Design the underside guard for one propeller of an indoor drone.

Datum: the propeller's axis, z = 0 at the foot of the duct above, 0 degrees pointing outward from the drone. Sizes in mm.

- The duct's mouth has a radius of 28.8 at z = 0 and narrows by 0.5 for each mm of height. Its foot reaches a radius of 30.
- The duct takes M2 screws from below at radius 29.7, at 0 and ±115.5 degrees.
- A 1 mm plate lies under the duct from about 110 degrees round the inner side to -110, reaching in to radius 28.8, or 27.4 round its holes. The screws at ±115.5 pass through it.
- The propeller's hub ends at z = 1.8.
- A 15 mm ball must not pass. Block as little air as possible.
- A hard landing puts 15 N on the guard, through the screw places.
- Nothing may hang below z = -4.5, screw heads included.

12,000 are needed each year, and it gets scraped over floors.

Thin spokes that survive floors, 12,000 times a year, suit moulded polycarbonate. The mould parts at the middle of the spokes, so two plates are enough.

The ball sets the spacing. Four plain spokes alternate with four that fork in two. The largest opening, between a plain spoke and a branch, passes about 13 mm. Apart from the forks' short stems, the bars are only 1.3 mm wide and 1.1 mm high, to spare the airflow. They meet in a centre ring with a 13 mm hole, 0.9 mm below the duct's foot and so clear of the hub.

Three lugs, 4.2 mm across, take the screws. The outer one is 2.8 mm high and meets the duct. The inner two are 1.8 mm high and meet the plate, and the outer ring steps down with them. Landing loads pass straight through the lugs and miss the spokes.

Two pegs at ±45 degrees rise 0.5 mm into the duct's mouth. They keep the guard from slipping outward during assembly, but inward it can slip about 1 mm until the screws centre it.

To leave the mould cleanly, the upright faces of the ring, lugs, screw holes, pegs and stems lean 1 degree away from the parting. The spokes and the centre ring are rounded: they have at most 0.35 mm of upright face on each side of the parting, and do without. The screw holes are 2.2 mm wide at their narrowest.

Each peg stands only 0.3 mm from the ring. An open slot there, 1 mm deep, would leave the mould a weak blade of steel, so it is filled up to the ring's top.

The model, in FreeCAD:

```python
"""The guard. z = 0 is the underside of its lugs, 2.8 mm below the duct's foot."""

import math

import FreeCAD as App
import Part
from FreeCAD import Vector


def polar(radius, angle):
    return radius * math.cos(math.radians(angle)), radius * math.sin(math.radians(angle))


CARBON = 1
CLEAR = 2.2
DRAFT = 1  # degrees, away from the parting at SPOKE_Z
LEAN = math.tan(math.radians(DRAFT))  # the same for each mm of height
BOSS_R = 29.7
LUG_ANGLE = 115.5
LUG_BLEND = 2  # of the outer lug into the ring
LUG_D, LUG_T = 4.2, 1.8
RING_IN, RING_OUT, RING_Z, RING_STEP = 28.6, 30.1, 0.4, 109  # beyond the step it passes under the plate
EYE_IN, EYE_OUT, EYE_H = 6.5, 7.8, 1.4
SPOKE_W, SPOKE_H, SPOKE_Z, SPOKE_ROUND = 1.3, 1.1, 1.2, 0.35
STEM_END, STEM_ROOT_W, STEM_END_W, STEM_H = 12.6, 2, 3, 1.3
BRANCH_ROOT, BRANCH_TIP = (11.4, 0.7), (29, 3.8)
PEG_ANGLE, PEG_R, PEG_D, PEG_H = 45, 27.75, 1.1, 3.3  # keep the guard from slipping outward in the duct's mouth
PEG_WEB_W = 0.9  # fills the slot between each peg and the ring


def both_sides(*points):
    return [(x, side * y) for x, y in points for side in (1, -1)]


def symmetric(half):
    """Closes half an outline with its mirror image about the x axis."""
    return half + [(x, -y) for x, y in reversed(half) if y]


def outline(points, z):
    """A closed polygon at height z."""
    corners = [Vector(x, y, z) for x, y in points]
    return Part.makePolygon(corners + corners[:1])


def tapered(points, z, height, lean):
    """A drafted prism on a counterclockwise outline. It narrows away from z, or widens with -LEAN."""
    inset = abs(height) * lean
    corners = [Vector(x, y, 0) for x, y in points]
    end = []
    for i, corner in enumerate(corners):
        before = (corner - corners[i - 1]).normalize()
        after = (corners[(i + 1) % len(corners)] - corner).normalize()
        shift = inset / (1 + before.dot(after))
        end.append((corner.x - (before.y + after.y) * shift, corner.y + (before.x + after.x) * shift))
    return Part.makeLoft([outline(points, z), outline(end, z + height)], True, True)


def upright(radius, foot, top, lean):
    """A drafted round bar, or with -LEAN the room of a drafted hole. It has that radius at the parting."""
    lower = Part.makeCone(radius - (SPOKE_Z - foot) * lean, radius, SPOKE_Z - foot, Vector(0, 0, foot))
    upper = Part.makeCone(radius, radius - (top - SPOKE_Z) * lean, top - SPOKE_Z, Vector(0, 0, SPOKE_Z))
    return lower.fuse(upper).removeSplitter()


def around(shape, start_angle=0):
    """Four copies about the z axis."""
    return [shape.rotated(Vector(0, 0, 0), Vector(0, 0, 1), start_angle + 90 * i) for i in range(4)]


def lug_blend():
    """Fills the corners between the outer lug and the ring. Its round hollows reach 0.05 mm into both."""
    to_ring, to_lug = RING_OUT + LUG_BLEND - 0.05, LUG_D / 2 + LUG_BLEND - 0.05
    x = (BOSS_R ** 2 + to_ring ** 2 - to_lug ** 2) / (2 * BOSS_R)
    y = (to_ring ** 2 - x ** 2) ** 0.5
    inward = (RING_IN + RING_OUT) / 2 / to_ring
    hollow = upright(LUG_BLEND, 0, PEG_H, -LEAN)
    foot = RING_Z + SPOKE_ROUND
    profile = Part.Face(outline(symmetric([(BOSS_R, 0), (x, y), (inward * x, inward * y)]), foot))
    blend = profile.extrude(Vector(0, 0, LUG_T + CARBON - foot))
    for px, py in both_sides((x, y)):
        blend = blend.cut(hollow.translated(Vector(px, py, 0)))
    return blend


def spoke(start, end):
    along = Vector(*end, 0) - Vector(*start, 0)
    bar = Part.makeBox(along.Length, SPOKE_W, SPOKE_H, Vector(0, -SPOKE_W / 2, -SPOKE_H / 2))
    bar = bar.makeFillet(SPOKE_ROUND, [e for e in bar.Edges if e.BoundBox.XLength > along.Length / 2])
    place = App.Placement(Vector(*start, SPOKE_Z), App.Rotation(Vector(1, 0, 0), along))
    return bar.transformed(place.toMatrix())


ring = upright(RING_OUT, RING_Z, LUG_T + CARBON, LEAN).cut(upright(RING_IN, RING_Z, LUG_T + CARBON, -LEAN))
ring = ring.makeFillet(SPOKE_ROUND, [e for e in ring.Edges if abs(e.CenterOfMass.z - RING_Z) < 0.01])

eye_foot = Vector(0, 0, SPOKE_Z - EYE_H / 2)
eye = Part.makeCylinder(EYE_OUT, EYE_H, eye_foot).cut(Part.makeCylinder(EYE_IN, EYE_H, eye_foot))
eye = eye.makeFillet(SPOKE_ROUND, [e for e in eye.Edges if isinstance(e.Curve, Part.Circle)])

step = symmetric([(0, 0), polar(2 * RING_OUT, RING_STEP), (-2 * RING_OUT, RING_OUT)])
grille = ring.fuse(eye).cut(tapered(step, LUG_T, CARBON, -LEAN))

# Four plain spokes and four forked ones
plain = spoke(((EYE_IN + EYE_OUT) / 2, 0), ((RING_IN + RING_OUT) / 2, 0))
grille = grille.multiFuse(around(plain, 45)).removeSplitter()

stem = symmetric([(STEM_END, STEM_END_W / 2), (BRANCH_ROOT[0] - 0.5, STEM_END_W / 2), (EYE_IN + 0.5, STEM_ROOT_W / 2)])
stem = tapered(stem, SPOKE_Z, STEM_H / 2, LEAN).fuse(tapered(stem, SPOKE_Z, -STEM_H / 2, LEAN))
grille = grille.multiFuse(around(stem)).removeSplitter()

branches = []
for root, tip in zip(both_sides(BRANCH_ROOT), both_sides(BRANCH_TIP)):
    branches += around(spoke(root, tip))
grille = grille.multiFuse(branches).removeSplitter()

peg_h = PEG_H - SPOKE_Z
pegs = [
    Part.makeCone(PEG_D / 2, PEG_D / 2 - peg_h * LEAN, peg_h, Vector(x, y, SPOKE_Z))
    for x, y in both_sides(polar(PEG_R, PEG_ANGLE))
]
grille = grille.multiFuse(pegs).removeSplitter()

# A web joins each peg to the ring, up to the ring's top
web = symmetric([((RING_IN + RING_OUT) / 2, PEG_WEB_W / 2), (PEG_R, PEG_WEB_W / 2)])
web = tapered(web, SPOKE_Z, LUG_T + CARBON - SPOKE_Z, LEAN)
webs = [web.rotated(Vector(0, 0, 0), Vector(0, 0, 1), angle) for angle in (PEG_ANGLE, -PEG_ANGLE)]
grille = grille.multiFuse(webs).removeSplitter()

grille = grille.fuse(lug_blend()).removeSplitter()

# Lugs: the outer one reaches the duct, the other two end under the plate
hole = upright(CLEAR / 2, -1, PEG_H, -LEAN)
for angle, height in ((0, LUG_T + CARBON), (LUG_ANGLE, LUG_T), (-LUG_ANGLE, LUG_T)):
    centre = Vector(*polar(BOSS_R, angle), 0)
    lug = upright(LUG_D / 2, 0, height, LEAN)
    grille = grille.fuse(lug.translated(centre)).removeSplitter()
    grille = grille.cut(hole.translated(centre))

result = grille.removeSplitter()
Part.show(result)
```
